Where a drone's landing leg meets its skid, this joint holds both tubes, each 20 mm across. The datum is the point where their axes cross at a right angle. The skid runs straight through, and on to a second leg 300 mm away; the leg leans 16.5° from upright, square to the skid, and ends 13.4 mm along its own axis from the skid's axis. The ground is 14 mm below that axis, and along the skid the next fitting begins 53 mm away. In a hard landing the ground pushes the skid up with 100 N, up to 109 mm along from the leg. The tubes must not be drilled and should come out for repair. Expect mud, rain and cold; we build 160 a year.

The joint has to grip two plain tubes and let them go again, so each gets a slit socket drawn tight by M3 screws in heat-set inserts. Printed in PA12 powder, sockets, slits and lugs come in one piece with no tool. Nylon also gives a little in a knock.

The skid's barrel is 64 mm long with a screw near each end. At 26 mm across it stays 1 mm off the ground. The leg's socket is 42.6 mm deep, because the landing load tries to tip it: 100 N × cos 16.5° × 109 mm = 10.5 N m, or about 245 N at each end of the socket. A shallower one would raise that force in proportion. Because of the lean, another 100 N × sin 16.5° × 109 mm = 3.1 N m tries to turn the joint round the leg; the skid's second leg holds it against that.

The bores are 20.25 mm, an easy fit before clamping. A floor of about 3 mm separates the leg from the skid's bore. Gussets 6 mm thick fill both corners in the plane in which the load tips the joint.

The model, in CadQuery:

```python
"""Skid tee, from the point where the axes cross: the skid lies along Y and the leg along Z. On the aircraft Z leans 16.5 degrees from upright, toward -X, which keeps the skid's screws clear of the ground."""

import math
import cadquery as cq

CLEAR = {3: 3.4, 4: 4.5, 5: 5.5, 6: 6.6}
SLIT = 2
GEAR_D = 20
SOCKET_D = 26
SOCKET_PLAY = 0.25
TOP_Z = 420
SKID_Z = 14
LEG_LEAN = 16.5
LEG_SPAN = (TOP_Z - SKID_Z) / math.cos(math.radians(LEG_LEAN))
LEG_L = 390
LEG_START = 20
LUG_W, LUG_R, LUG_OUT = 13, 4, 4.5


def hole(plane, d, depth, z=0):
    """A hole that runs down from z on a plane."""
    return cq.Workplane(plane).workplane(offset=z).circle(d / 2).extrude(-depth)


def socket(mouth, way, lug_side, depth, lugs, d=GEAR_D):
    """A clamping socket: where its mouth is, the way it opens, the side of its slit, its depth, and its screws' distances from the mouth."""
    return cq.Plane(mouth, lug_side, way), depth, lugs, d


def lug_screws(sockets):
    return [
        cq.Plane(at.toWorldCoords((d / 2 + LUG_OUT, LUG_W / 2, -z)), at.xDir, at.yDir)
        for at, _, lugs, d in sockets
        for z in lugs
    ]


def cut_sockets(body, sockets):
    """Adds the lugs, then bores, slits and drills each socket for its screw and heat-set insert."""
    screws = lug_screws(sockets)
    for at in screws:
        root = LUG_OUT + 3
        body = body.union(cq.Workplane(at).circle(LUG_R).extrude(-LUG_W))
        body = body.union(cq.Workplane(at).center(-root / 2, 0).rect(root, 2 * LUG_R).extrude(-LUG_W))
    for at, depth, _, d in sockets:
        r = (d + SOCKET_PLAY) / 2
        body = (
            body.cut(hole(at, 2 * r, depth))
            .cut(cq.Solid.makeCone(r + 0.6, r, 0.6, at.origin, at.zDir * -1))
            .cut(cq.Workplane(at).center((d + 4) / 2, 0).rect(d + 4, SLIT).extrude(-depth))
        )
    for at in screws:
        body = (
            body.cut(hole(at, CLEAR[3], LUG_W))
            .cut(hole(at, 4, LUG_W / 2, -LUG_W / 2))
            .cut(hole(at, 6, 8, 8))
            .cut(hole(at, 6, 8, -LUG_W))
        )
    return body


TEE_L, TEE_H = 64, 56
TEE_SOCKETS = [
    socket((0, TEE_L / 2, 0), (0, 1, 0), (1, 0, 0), TEE_L, (7, TEE_L - 7)),
    socket((0, 0, TEE_H), (0, 0, 1), (1, 0, 0), TEE_H - LEG_SPAN + LEG_START + LEG_L, (7,)),
]

skid_barrel = cq.Workplane("XZ").circle(SOCKET_D / 2).extrude(TEE_L / 2, both=True)
leg_barrel = cq.Workplane("XY").circle((SOCKET_D - 0.5) / 2).extrude(TEE_H)
gussets = (
    cq.Workplane("YZ")
    .polyline([(-27, 11), (27, 11), (11, 28), (-11, 28)])
    .close()
    .extrude(3, both=True)
)
tee = cut_sockets(skid_barrel.union(leg_barrel).union(gussets), TEE_SOCKETS)

result = tee
```
